Inside a goose decoy's belly, this piece lets the bird rest and swing on a 10 mm round steel stake. Taking the belly's outer face as zero, the stake's end stands at 114 mm, with the tail-side half of its top 8 mm cut away so that the swing can be ended at 25 degrees each way; the belly is a flat HDPE wall, 2.5 mm thick and 94 mm across, with an 80 mm hole round the stake. Weight and a hold-down strap press with 30 N on the stake's end, side wind pushes the bird with 14 N at 126 mm and 4 N at 396 mm, the hunter has to find the bore without looking, and 3,000 are made a year.

Wind puts 14 x 126 + 4 x 396 = 3,350 N mm on the joint with the belly. A thin wall takes that only if it is spread out, so the piece starts as a funnel that fills the 80 mm hole. Round that ring the load is 3,350 / (π x 40²) = 0.7 N/mm. The funnel also guides the stake in.

HDPE is chosen because it spin-welds to the HDPE belly. The welder has to stop the spin with the wedge towards the tail, as any error in that angle shifts both ends of the swing. The pilot has 0.15 mm of play a side and the flange is 88 mm across.

Above the funnel a tube with 2.5 mm walls ends in a closed top, which bears on the stake. One core forms the whole inside. The bore is 10.5 mm at the top and drafted to 11.7 mm at the funnel, so the bird can lean about a degree. A wedge in the top 7.5 mm meets the stake's flat at 25 degrees. Crossed gussets stiffen the tube against the funnel.

The part in CadQuery (millimetres):

```python
"""Stake socket. A funnel, which guides the stake and spreads its leverage over the belly, and a tube, whose closed top bears on the stake's end.
z = 0 is the belly's face."""

import math
import cadquery as cq

BELLY_Z = 204
SWAY = 25  # of the body on its stake, each way
BODY_WALL = 2.5
DRAFT, BORE_DRAFT = 1, 0.55
STAKE_D = 10
STAKE_L = 318
TANG_L, TANG_PLAY = 8, 0.35  # half of the stake's tip is milled away, and swings beside a wedge in the socket
SOCKET_HOLE, SOCKET_FLANGE_R, SOCKET_LIP, SOCKET_WALL, SOCKET_BORE, FUNNEL_H = 80, 44, 1.5, 2.5, 10.5, 50
WELD_PLAY = 0.15  # a side, on the pilot of the spin weld


def lean(height, angle=DRAFT):
    """How far a drafted wall leans over that height."""
    return height * math.tan(math.radians(angle))


def outline(*points):
    """A half section through (radius, height) points, to be revolved."""
    return cq.Workplane("XZ").polyline(points).close()


deep, pilot = STAKE_L - BELLY_Z, SOCKET_HOLE / 2 - WELD_PLAY
bore = lambda z: SOCKET_BORE / 2 + lean(deep - z, BORE_DRAFT)
tube, mouth, sway = lambda z: bore(z) + SOCKET_WALL, pilot - SOCKET_WALL, math.radians(SWAY)
flank = math.atan2(STAKE_D / 2 * math.cos(sway), STAKE_D / 2 * math.sin(sway) - TANG_PLAY)

socket = outline(
    (0, -SOCKET_LIP), (SOCKET_FLANGE_R - 0.5, -SOCKET_LIP), (SOCKET_FLANGE_R, -1), (SOCKET_FLANGE_R, 0), (pilot, 0), (pilot - lean(BODY_WALL), BODY_WALL),
    (tube(FUNNEL_H), FUNNEL_H + 1), (tube(deep), deep + 1), (tube(deep) - 1.5, deep + SOCKET_WALL), (0, deep + SOCKET_WALL)).revolve()

# gussets
low, high = 0.4 * FUNNEL_H, deep - TANG_L
gusset = (
    cq.Workplane("XY", origin=(0, 0, low))
    .rect(2 * 0.7 * pilot, SOCKET_WALL + 0.4 - lean(2 * low, BORE_DRAFT))
    .workplane(offset=high - low)
    .rect(2 * (tube(high) + 0.5), SOCKET_WALL + 0.4 - lean(2 * high, BORE_DRAFT))
    .loft(ruled=True)
)
for turn in (0, 90):
    socket = socket.union(gusset.rotate((0, 0, 0), (0, 0, 1), turn))

socket = socket.cut(
    outline((0, -SOCKET_LIP), (mouth + 0.5, -SOCKET_LIP), (mouth - 0.3, BODY_WALL), (bore(FUNNEL_H), FUNNEL_H), (bore(deep), deep), (0, deep)).revolve())

# wedge, which ends the sway both ways
wedge_r = bore(deep) + 1
wedge = (
    cq.Workplane(cq.Plane(origin=(TANG_PLAY, 0, deep), xDir=(1, 0, 0), normal=(0, 0, -1)))
    .polyline([(0, 0)] + [(wedge_r * math.cos(flank * k / 2), wedge_r * math.sin(flank * k / 2)) for k in range(-2, 3)])
    .close()
    .extrude(TANG_L - 0.5, taper=BORE_DRAFT)
)
core = cq.Solid.makeCone(1.4, 1.6, TANG_L, cq.Vector(0.7 * bore(deep), 0, deep + SOCKET_WALL - TANG_L))
socket = socket.union(wedge).cut(cq.Workplane(obj=core))  # cores the wedge out

result = socket
```
